In a cargo robot's welded aluminium hull, a wall must keep the motors' warm air from the battery cells. Two are needed per robot, 200 a year. Heights are over the ground, x is from the hull's middle.

- Hull sides: inner faces at x = ±299 mm; hull top at 596.5 mm.
- Below 312 mm the wall must lean toward the motors, 72 mm by height 172 mm, to close the motor pods with a slope that slides over obstacles.
- Between the pods runs an open tunnel: x = ±185 mm at height 172, ±67 mm at 284.
- Flange bars, 40 x 10 mm, run through both top corners.
- Six cable grommets for 40 mm holes: x = ±40 at 440 mm; ±40 and ±90 at 552 mm.
- A 1.1 kg brake resistor unit on the motor side, M4 fixings at x = 140 and 210, heights 392 and 558 mm; it sheds up to 300 W.
- A 30 mm wide bearer rests on the top edge, 22 mm off the middle: 2,450 N, trebled on bumps.
- Above the wall the deck has an open hatch, x = ±270 mm; the underside of its lid is at 621.5 mm, and the bearer fills that height.

One sheet can be wall, slope and heat sink together, so I laser-cut it from 4 mm 5052-H32 and fold it once, by 27° at 312 mm. The alloy folds at a 5 mm inside radius and welds well to the hull.

The bearer's 7,350 N on 30 × 4 mm of edge is 61 MPa. It partly stands over a grommet hole, where 24.5 mm of plate remains above the opening.

Alone, the wall does not keep the warm air from the cells: between its top edge and the lid a gap stays open, 25 mm high and, beside the bearer, 510 mm wide in all. So I ask the lid's designer for two foam strips over each wall, 20 mm wide and 30 mm high, glued under the lid from the bearer to both edges of the hatch, 277 and 233 mm long; the shut lid squeezes them to 25 mm on the wall's edge, which I keep straight for them. Bare grommets would leak too: their six 32 mm bores, 48 cm² in all, are mostly empty round the cables, so I close each with a foam plug, slit for its cables.

The tunnel is cut out of the raked part as a trapezoid, which leaves two legs that close the pods. The top corners have notches 40.2 mm wide and 10 mm deep, so the flange bars pass with 0.2 mm to spare.

The resistor unit's four holes are tapped M4 straight into the sheet, nearly six turns in 4 mm. Its foot then lies flat on aluminium that spreads the heat, and no nuts are needed on the battery side.

The part in CadQuery (millimetres):

```python
"""Bulkhead. Keeps the motors' warm air from the cells; its raked legs close the pods toward the middle of the robot."""

import math
import cadquery as cq

WALL, WALL_BEND = 4, 5  # hull sheet, and its inside bend radius
THICK = 6  # the hull's sides, which carry the axles
HULL_X = 305
DECK_Z = 600
GASKET_GAP = 3.5
HULL_TOP = DECK_Z - GASKET_GAP  # foam strips under the lid close the 25 mm above the wall
INNER_X = HULL_X - THICK
BELLY_Z = 284
POD_Z = 172
TOE_Z = POD_Z + 2.5  # where the raked plates meet the pod floors
TUNNEL_X, POD_X = 67, 185  # half widths of the arch, at the belly and at the pod floors
BULKHEAD_CREASE = 312
BULKHEAD_RUN = 72
FLANGE_W, FLANGE_T = 40, 10  # flat bar round the top
GROMMET_HOLE, GROMMET_X, GROMMET_OUT, GROMMET_LOW, GROMMET_HIGH = 40, 40, 90, 440, 552  # a slit foam plug closes each grommet round its cables
CHOPPER = (180, 100, 44, [(x, y) for x in (-83, 83) for y in (-35, 35)], {"bus": (70, 30, 14)})
CHOPPER_AT = (175, 475, 90)  # on each bulkhead, in the motor bay


def spot(x, y, angle=0, z=0):
    return cq.Location(cq.Vector(x, y, z), cq.Vector(0, 0, 1), angle)


def fixings(unit, x, y, angle=0):
    """The fixing holes of a cased unit that stands at x, y."""
    return [(spot(x, y, angle) * cq.Location(cq.Vector(*hole))).toTuple()[0][:2] for hole in unit[3]]


def bent_section(points, thick, radius):
    """Section of a folded sheet: one face runs through the points, the metal lies on its left."""
    face = [cq.Vector(*p) for p in points]
    ways = [(b - a).normalized() for a, b in zip(face, face[1:])]
    lefts = [cq.Vector(-w.y, w.x) for w in ways]
    mitres = [lefts[0], *[(m + n) * (1 / (1 + m.dot(n))) for m, n in zip(lefts, lefts[1:])], lefts[-1]]
    back = [p + m * thick for p, m in zip(face, mitres)]
    section = cq.Sketch().polygon([*face, *back[::-1], face[0]])
    for k in range(1, len(face) - 1):
        outer, inner = (face, back) if ways[k - 1].cross(ways[k]).z > 0 else (back, face)
        for corner, r in ((outer[k], radius + thick), (inner[k], radius)):
            section = section.reset().vertices(cq.selectors.NearestToPointSelector(corner.toTuple())).fillet(r)
    return section.reset()


ARCH_RISE = BELLY_Z - POD_Z


def rake(crease, run, z):
    """How far the inner face of a raked plate lies behind its upright's outer face, at height z."""
    drop = crease - POD_Z
    return run * (crease - z) / drop + WALL * math.hypot(run, drop) / drop


def cross_plate(crease, run):
    """Upright above the crease, raked toward +y below it, with the arch between the two pods."""
    up = cq.Vector(0, -run, crease - POD_Z).normalized()
    face = cq.Plane(
        origin=(0, rake(crease, run, POD_Z), POD_Z),
        xDir=(1, 0, 0),
        normal=cq.Vector(1, 0, 0).cross(up).toTuple(),
    )
    toe = cq.Vector(0, rake(crease, run, TOE_Z), TOE_Z) + face.zDir * WALL
    section = bent_section([(0, HULL_TOP), (0, crease), (toe.y, toe.z)], WALL, WALL_BEND)
    rise = ARCH_RISE / up.z
    arch = (
        cq.Sketch()
        .polygon([(-POD_X, 0), (POD_X, 0), (TUNNEL_X, rise), (-TUNNEL_X, rise), (-POD_X, 0)])
        .vertices(">Y")
        .fillet(WALL_BEND)
        .reset()
    )
    return (
        cq.Workplane("YZ")
        .placeSketch(section)
        .extrude(INNER_X, both=True)
        .cut(cq.Workplane(face).placeSketch(arch).extrude(2 * WALL, both=True))
    )


GROMMETS = [(s * x, z) for x, z in ((GROMMET_X, GROMMET_LOW), (GROMMET_X, GROMMET_HIGH), (GROMMET_OUT, GROMMET_HIGH)) for s in (-1, 1)]
CHOPPER_HOLES = fixings(CHOPPER, *CHOPPER_AT)

bulkhead = (
    cross_plate(BULKHEAD_CREASE, BULKHEAD_RUN)
    .copyWorkplane(cq.Workplane("XZ"))
    .pushPoints(GROMMETS)
    .circle(GROMMET_HOLE / 2)
    .pushPoints([(-INNER_X, HULL_TOP), (INNER_X, HULL_TOP)])  # seats of the top flange
    .rect(2 * FLANGE_W + 0.4, 2 * FLANGE_T)
    .pushPoints(CHOPPER_HOLES)
    .circle(2)
    .cutBlind(-WALL)
)

result = bulkhead
```
